This fork carries a robot's tool drive and bends about the wrist by 125° each way, with 921 N m in steady work and 2,450 N m at peak; the datum is the wrist's centre, with x toward the tool and y along the bending axis. On the right a reducer (spigot 160 mm, 12 M8 on 177) seats at y −84, on the left a bearing 85 × 110 × 13 starts at y 80.5 behind a seal 85 × 100 × 9, and in front a reducer (spigot 150, flange 184, 12 M8 on 167) seats at x 160. Two 104 mm gears turn in grease at y 98 to 110, one on the bending axis and one at x 100, whose shaft has two bearings 20 × 42 × 12 from y 33 to 64 and a 43 mm bevel gear at y 13 to 24, which meets its like on the front reducer's input; this shaft is 75 mm long and goes in from the front, through a pocket in the bridge. The wrist's barrel (radius 68, y −54 to 68) and its 102 mm high neck must swing clear; IP54, 3,000 a year.

Two cheeks, a bridge and a gear room in one piece keep the bearing seats in line, and A356 keeps weight off the arm. Hollows that open three ways call for cores, so it is sand-cast, and its seats are then machined from right, left and front.

The cheeks stand 2 mm off the barrel. The right one is a 28 mm ring for the reducer; the left is 44 mm deep, because it also houses the two gears. Their room opens outward to a flat face at y 114 with an O-ring groove and eight M5 threads for a cover.

The bridge has a V-shaped back whose flanks lean 55° from the x axis. At 125° of bend the neck lies along a flank, 1 to 2 mm clear. A square back would stop it much earlier.

The M8 screws get only 27 N m in aluminium. Twelve of them clamp with about 200 kN, and at a friction of 0.15 on the 177 mm circle they hold 2,650 N m, just over the peak.

The part in FreeCAD (millimetres):

```python
"""Swing body."""

import math
import FreeCAD as App
import Part
from FreeCAD import Vector

PITCH = {5: 0.8, 8: 1.25}
CIRCLIP = {42: (1.75, 44.5, 1.85, 37)}  # DIN 472 by bore: thickness, groove, its width, opening
SMALL_REGISTER = 0.05
STOCK = 3  # on cast faces that are machined
EDGE_BREAK = 0.5  # the chamfer on cut edges that a hand meets; small pieces are tumbled instead
ORIGIN = ((0, 0),)


def facing(way, x=0, y=0, z=0):
    """The plane through a point that looks one way; on upright planes the second axis is z."""
    normal, across = {"+x": ((1, 0, 0), (0, 1, 0)), "-x": ((-1, 0, 0), (0, -1, 0)), "+y": ((0, 1, 0), (-1, 0, 0)),
                      "-y": ((0, -1, 0), (1, 0, 0)), "+z": ((0, 0, 1), (1, 0, 0))}[way]
    normal, across = Vector(*normal), Vector(*across)
    return App.Placement(Vector(x, y, z), App.Rotation(across, normal.cross(across), normal, "ZXY"))


def polar(radius, angle):
    return radius * math.cos(math.radians(angle)), radius * math.sin(math.radians(angle))


def bolt_circle(d, count, start):
    """Evenly spaced points."""
    return [polar(d / 2, start + 360 * k / count) for k in range(count)]


def both_sides(half):
    """An outline that is symmetric about its first axis."""
    return [*half, *[(p[0], -p[1], *p[2:]) for p in reversed(half)]]


J5_RV = dict(spigot=160, front=30)
J6_RV = dict(od=184, spigot=150, front=19, back=37)
GLAND_WIDTH, GLAND_DEPTH = 3, 1.85  # O-rings under lids and caps
BARREL_RIGHT, BARREL_LEFT = -54, 68
BEVEL_BEARING, BEVEL_BEARINGS_AT = (20, 42, 12), (33, 52)  # back to back over two spacers of one length, clamped by the hub's end screw
BEVEL_HUB = BEVEL_BEARINGS_AT[1] + BEVEL_BEARING[2]
LAYSHAFT_X = 2 * 50
FORK_SEAL = (85, 100, 9)
FORK_BEARING, FORK_BEARING_Y = (85, 110, 13), 80.5
J6_X = 197
SWING_FRONT = J6_X - J6_RV["back"]
SWING_RING_R, SWING_SIDE_R = 102, 88
SWING_RIGHT, SWING_LEFT = (BARREL_RIGHT - J5_RV["front"], BARREL_RIGHT - 2), (BARREL_LEFT + 2, 114)
SWING_BRIDGE = both_sides([(128.5, -91), (SWING_FRONT - 6, -91)]) + [(65, 0, 29)]
SWING_POCKET = [(LAYSHAFT_X - 23.5, -23.5, 23), (160, -23.5), (160, 23.5), (LAYSHAFT_X - 23.5, 23.5, 23)]


def side_outline(out=0):
    """Round both side gears, so far outside the wall of their room."""
    return both_sides([(-58 - out, -60 - out, 57 + out), (LAYSHAFT_X + 55 + out, -53 - out, 53 + out)])


SIDE_FLOOR = 95
SIDE_COVER = 5
SIDE_COVER_PLANE = App.Placement(Vector(0, SWING_LEFT[1], 0), App.Rotation(Vector(1, 0, 0), -90))
SIDE_COVER_POINTS = both_sides([(-60, -36), (0, -69), (76, -66.5), (LAYSHAFT_X + 51, -43)])
J5_PLANE = facing("-y", y=SWING_RIGHT[0])
J5_POINTS = [p for k, p in enumerate(bolt_circle(177, 18, 0)) if k % 3]
J6_PLANE = facing("+x", SWING_FRONT)
J6_POINTS = [p for k, p in enumerate(bolt_circle(167, 16, 0)) if k % 4]


def corners(points):
    """For each corner (u, v) or (u, v, radius) of an outline: where it begins, its arc's middle, and where it ends."""
    found = []
    for before, at, after in zip([points[-1], *points], points, [*points[1:], points[0]]):
        corner, radius = Vector(at[0], at[1], 0), at[2] if len(at) > 2 else 0
        if not radius:
            found.append((corner, None, corner))
            continue
        back = (Vector(before[0], before[1], 0) - corner).normalize()
        on = (Vector(after[0], after[1], 0) - corner).normalize()
        half, inward = back.getAngle(on) / 2, (back + on).normalize()
        middle = corner + inward * (radius / math.sin(half) - radius)
        found.append((corner + back * (radius / math.tan(half)), middle, corner + on * (radius / math.tan(half))))
    return found


def sketch(points):
    bends, edges = corners(points), []
    for (start, middle, end), following in zip(bends, [*bends[1:], bends[0]]):
        if middle is not None:
            edges.append(Part.Arc(start, middle, end).toShape())
        if (following[0] - end).Length > 1e-6:
            edges.append(Part.makeLine(end, following[0]))
    return Part.Face(Part.Wire(edges))


def turned(points, plane):
    """Revolves a profile of (radius, height) about the plane's normal."""
    section = sketch(points).rotated(Vector(0, 0, 0), Vector(1, 0, 0), 90)
    return section.revolve(Vector(0, 0, 0), Vector(0, 0, 1), 360).transformed(plane.toMatrix())


def slab(points, plane, thickness, edge=0, far_edge=0):
    """Extrudes an outline; edge rounds both rims, far_edge only the far one."""
    piece = sketch(points).extrude(Vector(0, 0, thickness))
    if edge or far_edge:
        heights = (0, thickness) if edge else (thickness,)
        rims = [e for e in piece.Edges if any(abs(e.CenterOfMass.z - h) < 1e-4 for h in heights)]
        piece = piece.makeFillet(edge or far_edge, rims)
    return piece.transformed(plane.toMatrix())


def rods(d, start, end, plane, points=ORIGIN):
    """Cylinders along the plane's normal."""
    return [Part.makeCylinder(d / 2, end - start, Vector(u, v, start)).transformed(plane.toMatrix()) for u, v in points]


def seat(plane, d, height, lead):
    """A round machined bore, from its floor outward, with a lead-in at its mouth."""
    r = d / 2
    return turned([(0, 0), (r, 0), (r, height - lead), (r + lead + 0.2, height + 0.2), (0, height + 0.2)], plane)


def tapped(plane, points, m, length, grip):
    """Blind threads for socket screws across a joint face."""
    depth = math.ceil(length - grip + 1.5 * PITCH[m])
    return rods(m, -depth, 0.5, plane, points) + rods(m - PITCH[m], -depth - 2 * PITCH[m], 0, plane, points)


def gauge_hole(plane):
    """One of two across a joint. A bridge with two pins enters both when the axis stands at zero, for mastering"""
    sink = Part.makeCone(3 - EDGE_BREAK, 3 + 2 * EDGE_BREAK, 3 * EDGE_BREAK, Vector(0, 0, -2 * EDGE_BREAK))
    return rods(6, -8, 0.5, plane) + [sink.transformed(plane.toMatrix())]


def gland(outline, plane):
    """An O-ring's groove in a face, along an outline."""
    outer, inner = (sketch(outline).makeOffset2D(side * GLAND_WIDTH / 2).extrude(Vector(0, 0, -GLAND_DEPTH)) for side in (1, -1))
    return outer.cut(inner).transformed(plane.toMatrix())


def swing_casting():
    swing = slab(SWING_BRIDGE, facing("-y", y=SWING_LEFT[0] + 4), SWING_LEFT[0] - SWING_RIGHT[1] + 8)
    swing = swing.common(rods(J6_RV["od"] - 2, 0, SWING_FRONT, facing("+x"))[0])
    r = J6_RV["od"] / 2
    for piece in (
        turned([(0, 126), (86, 126), (r, 130), (r, SWING_FRONT + STOCK), (0, SWING_FRONT + STOCK)], facing("+x")),
        turned([(0, SWING_RIGHT[0] - STOCK), (SWING_RING_R, SWING_RIGHT[0] - STOCK), (SWING_RING_R, SWING_RIGHT[1], 6), (0, SWING_RIGHT[1])], facing("+y")),
        slab(both_sides([(25, -97), (SWING_FRONT - 3, -58, 10)]), facing("-y", y=SWING_RIGHT[1] - 1), 24, edge=5),
        slab(both_sides([(-SWING_SIDE_R, -SWING_SIDE_R - 10, SWING_SIDE_R - 3), (LAYSHAFT_X + 72, -68, 64)]),
             facing("-y", y=SWING_LEFT[1] + STOCK), SWING_LEFT[1] + STOCK - SWING_LEFT[0], far_edge=6),
    ):
        swing = swing.fuse(piece).removeSplitter()
    for hollow in (
        *rods(J5_RV["spigot"] - 8, -100, SWING_RIGHT[1] + 1, facing("+y")),
        slab(side_outline(), facing("-y", y=120), 120 - SIDE_FLOOR),
        *rods(FORK_SEAL[1] - 2 * STOCK, SWING_LEFT[0], SIDE_FLOOR, facing("+y")),
        *rods(J6_RV["spigot"] - 8, SWING_FRONT - 28, 170, facing("+x")),
        slab(SWING_POCKET, facing("-y", y=29), 78, edge=3),
    ):
        swing = swing.cut(hollow)
    return swing.removeSplitter()


casting = swing_casting()
cuts = [
    Part.makeBox(275, STOCK + 0.5, 190, Vector(-95, SWING_LEFT[1], -95)),
    seat(facing("+y", y=FORK_BEARING_Y - 0.5), FORK_BEARING[1], SIDE_FLOOR - FORK_BEARING_Y + 0.5, 1),
    seat(facing("+y", y=SWING_LEFT[0] - 1), FORK_SEAL[1], FORK_BEARING_Y - SWING_LEFT[0] + 0.5, 0.5),
    seat(facing("+y", LAYSHAFT_X, BEVEL_BEARINGS_AT[0]), BEVEL_BEARING[1], SIDE_FLOOR - BEVEL_BEARINGS_AT[0], 0.5),
    *rods(36, 0, 7.5, facing("+y", LAYSHAFT_X, BEVEL_BEARINGS_AT[0] - 7)),
    *rods(CIRCLIP[42][1], 0, CIRCLIP[42][2], facing("+y", LAYSHAFT_X, BEVEL_HUB)),
    *tapped(SIDE_COVER_PLANE, SIDE_COVER_POINTS, 5, 12, SIDE_COVER),
    gland(side_outline(4.5), SIDE_COVER_PLANE),
    *rods(10, -34, 0.5, facing("-y", 114, -81)),
    *rods(10, -35, 0.5, facing("-x", -SWING_SIDE_R, SIDE_FLOOR + 7)),
    *rods(2 * SWING_RING_R + 4, 0, STOCK + 0.5, J5_PLANE),
    seat(facing("-y", y=SWING_RIGHT[1] + 1), J5_RV["spigot"] + SMALL_REGISTER, SWING_RIGHT[1] - SWING_RIGHT[0] + 1, 1),
    *tapped(J5_PLANE, J5_POINTS, 8, 30, 11),
    *rods(J6_RV["od"] + 6, 0, 14.5, J6_PLANE),
    seat(facing("+x", SWING_FRONT - 31), J6_RV["spigot"] + SMALL_REGISTER, 31, 1),
    *tapped(J6_PLANE, J6_POINTS, 8, 35, J6_RV["back"] - J6_RV["front"]),
    *gauge_hole(facing("+z", 0, -72, SWING_RING_R)),
    *gauge_hole(facing("+z", 145, 0, J6_RV["od"] / 2)),
]

piece = casting
for cut in cuts:
    piece = piece.cut(cut)

result = piece.removeSplitter()
Part.show(result)
```
